A machine column must turn by hand on an iron foot. This piece lies between them, joins the column to its pivot and is the running face. Datum: the swivel axis.

- Below: the foot's flat face, 168 mm across, greased, with a 60 mm bore.
- Through the middle: a 60 mm spigot. Its head lies on top and has four 6.6 mm holes at radius 36, at 45 degrees to the axes. Its M6 screws reach 8 mm below the head.
- Above: the column's flange, 168 mm across, with 11 mm holes at x = ±26, y = ±66. Its M10 screws reach 9 mm below the flange.
- A 6 mm index pin passes at x = -73 into the foot. When drawn, it rises 7 mm from 6 mm deep in the foot.
- Load 380 N down, 140 N m of tilt. Nothing may touch the foot but the running face.
- 500 a year.

Every feature is a hole through a flat round, so the disc is laser-cut from S235 plate. Both faces are then turned, because the lower one runs on the foot and the upper one sets the column square. The 60 mm bore is cut undersize and turned with them, since a laser's edge is too tapered and inexact to fit the spigot closely.

The screws decide the thickness. The M10 screws reach 9 mm in, so 10 mm gives them nearly one diameter of thread and keeps their ends 1 mm off the running face. The M6 ends stay 2 mm clear. The threads are cut in the disc itself, since nuts underneath would foul the foot.

The outside matches both neighbours at 168 mm, which spreads the tilt over the widest face available. The index hole is 6.2 mm and goes right through. The drawn pin stops 1 mm above the foot, still inside the disc, so it is guided back into the next hole.

CAD program (OpenSCAD, mm):

```openscad
// Swivel disc.

$fn = 192;
eps = 0.01;

LEAD = 0.5;  // lead-in chamfer of seats

FLANGE_D = 168;
SPIGOT_D = 60;
SPIGOT_SCREWS = [for (a = [45, 135, 225, 315]) [36 * cos(a), 36 * sin(a)]];
DISC_T = 10;
COLUMN_BOLTS = [for (y = [-66, 66], x = [-26, 26]) [x, y]];
INDEX_R = 73;
INDEX_PIN = 6;

// Through holes of one diameter.
module drill(d, places) {
    for (p = places)
        translate([p[0], p[1], -eps])
            cylinder(d = d, h = DISC_T + 2 * eps);
}

// A through hole with a lead-in chamfer at the top.
module bore(d) {
    drill(d, [[0, 0]]);
    translate([0, 0, DISC_T - LEAD])
        cylinder(r1 = d / 2, r2 = d / 2 + LEAD + eps, h = LEAD + eps);
}

module disc() {
    difference() {
        cylinder(d = FLANGE_D, h = DISC_T);
        bore(SPIGOT_D);
        drill(6, SPIGOT_SCREWS);
        drill(10, COLUMN_BOLTS);
        drill(INDEX_PIN + 0.2, [[-INDEX_R, 0]]);
    }
}

disc();
```
